- Covers the front top of a drone, over the battery's connector, and carries a satellite receiver and a flexible antenna. Both must see through it.
- Datum: fuselage centre, x forward, z from the hull's seam.
- Top cover below: flat at z 15.5, 57 wide, with its upper edge rounded by 1.2. Its two lugs end at x 80; their screw holes pass x 78, y ±21, z 22.5 and run forward, 15° downward.
- Battery pack: 52 wide, top at z 55, front face at x 74. It slides out aft.
- Receiver: board 1.6 thick with its underside at z 48.5, screws at x 94, y ±16; patch up to z 54.1.
- Antenna: 24 × 9, upright and crosswise at x 120, z 33.5.
- Arm forks turn below, up to z 15, about x 116, y ±26.
- Rain runs in round the pack and collects behind a dam at x 87.3.
- 100 a year.

Radio must pass, which rules out metal and carbon. Sintered PA12 lets it through and needs no mould for 100 a year; the wall is 1.2 mm, painted.

The dome is 57 mm wide and 42.5 mm high, and flush with the cover below. The cover's rounded edge leaves a groove 1.2 mm high under the cap's wall, which touches the cover only along its inner edge. It overlaps the pack's nose by 16 mm, with 1.3 mm of air at each side and 1.8 mm above, so the pack slides freely yet its connector stays covered. Forward of x 106 a floor closes the underside, 0.5 mm above the turning forks.

Two bosses take the screws from the lugs. The screws are driven from the pack's bay, so nothing shows outside, and they are reached only with the battery out. Two more bosses hang from the roof for the receiver, and a 1 mm fin across the nose holds the antenna. Slots 6 mm long and 1 mm high, just aft of the dam, let the collected rain out on both sides.

The part in CadQuery (millimetres):

```python
"""Cap."""

import math
import cadquery as cq

SIDES = (1, -1)
HULL_WALL = 1.2
PILOT = 1.7
BOSS = 5.5
END_X = 100  # centre of the round end
SPLIT_X = 105.5
COVER_HALF = 28.5
COVER_TOP = 15.5
CAP_X, CAP_TOP, CAP_R = 58, 58, 16
CAP_LUG_X, CAP_SCREW_Y, CAP_SCREW_Z, CAP_SCREW_RISE = 78, 21, 22.5, 15  # the screws lean, so that the driver's handle clears the cover
SCUPPER = (6, 1)
FIN_X = 120.5
FIN_Z = 33.5
GNSS_X, GNSS_Z, GNSS_SCREW_Y = 94, 48.5, 16
RISE = math.radians(CAP_SCREW_RISE)
CAP_SCREWS = [
    cq.Plane(
        origin=(CAP_LUG_X, s * CAP_SCREW_Y, CAP_SCREW_Z),
        xDir=(0, 1, 0),
        normal=(-math.cos(RISE), 0, math.sin(RISE)),
    )
    for s in SIDES
]


def block(xs, ys, zs):
    return (
        cq.Workplane("XY")
        .box(abs(xs[1] - xs[0]), abs(ys[1] - ys[0]), abs(zs[1] - zs[0]), centered=False)
        .translate((min(xs), min(ys), min(zs)))
    )


def posts(d, places, z0, z1):
    return cq.Workplane("XY", origin=(0, 0, z0)).pushPoints(places).circle(d / 2).extrude(z1 - z0)


DAM_X = CAP_LUG_X + 9.3


def dome(half, radius, centre, end, z0, z1):
    """A body with a round end about centre, a square one at end, and a rounded top."""
    straight = block((end, centre), (-half, half), (z0, z1)).edges("|X and >Z").fillet(radius)
    round_end = (
        cq.Workplane("YZ", origin=(centre, 0, 0))
        .moveTo(0, z0)
        .lineTo(half, z0)
        .lineTo(half, z1 - radius)
        .tangentArcPoint((-radius, radius))
        .lineTo(0, z1)
        .close()
        .revolve(180, (0, 0, 0), (0, -1, 0))
    )
    return straight.union(round_end)


room = dome(COVER_HALF - HULL_WALL, CAP_R - HULL_WALL, END_X, 40, COVER_TOP - 1, CAP_TOP - HULL_WALL)
# Floor over the arms' forks, the antenna's fin, bosses for the cap's screws and for the receiver
room = room.cut(block((SPLIT_X + 0.5, 130), (-30, 30), (0, COVER_TOP + HULL_WALL)))
room = room.cut(block((FIN_X, FIN_X + 1), (-30, 30), (FIN_Z - 5.5, FIN_Z + 5.5)))
for s in SIDES:
    room = room.cut(
        block((CAP_LUG_X + 2, CAP_LUG_X + 9), (s * (CAP_SCREW_Y - 3), s * 30), (CAP_SCREW_Z - 5, CAP_SCREW_Z + 2.5))
    )
room = room.cut(posts(BOSS, [(GNSS_X, s * GNSS_SCREW_Y) for s in SIDES], GNSS_Z + 1.6, CAP_TOP))

front = (
    cq.Workplane("XZ")
    .polyline([(40, COVER_TOP), (CAP_X - 8, COVER_TOP), (CAP_X, 28), (CAP_X, 60), (40, 60)])
    .close()
    .extrude(30, both=True)
    .edges(cq.selectors.NearestToPointSelector((CAP_X, 0, 28)))
    .fillet(4)
)

part = dome(COVER_HALF, CAP_R, END_X, CAP_X - 8, COVER_TOP, CAP_TOP).cut(room).cut(front)
part = part.cut(posts(PILOT, [(GNSS_X, s * GNSS_SCREW_Y) for s in SIDES], GNSS_Z, GNSS_Z + 7.3))
part = part.cut(block((DAM_X - SCUPPER[0], DAM_X), (-30, 30), (COVER_TOP, COVER_TOP + SCUPPER[1])))  # scuppers
for screw in CAP_SCREWS:
    part = part.cut(cq.Workplane(screw).circle(PILOT / 2).extrude(-10))

result = part
```
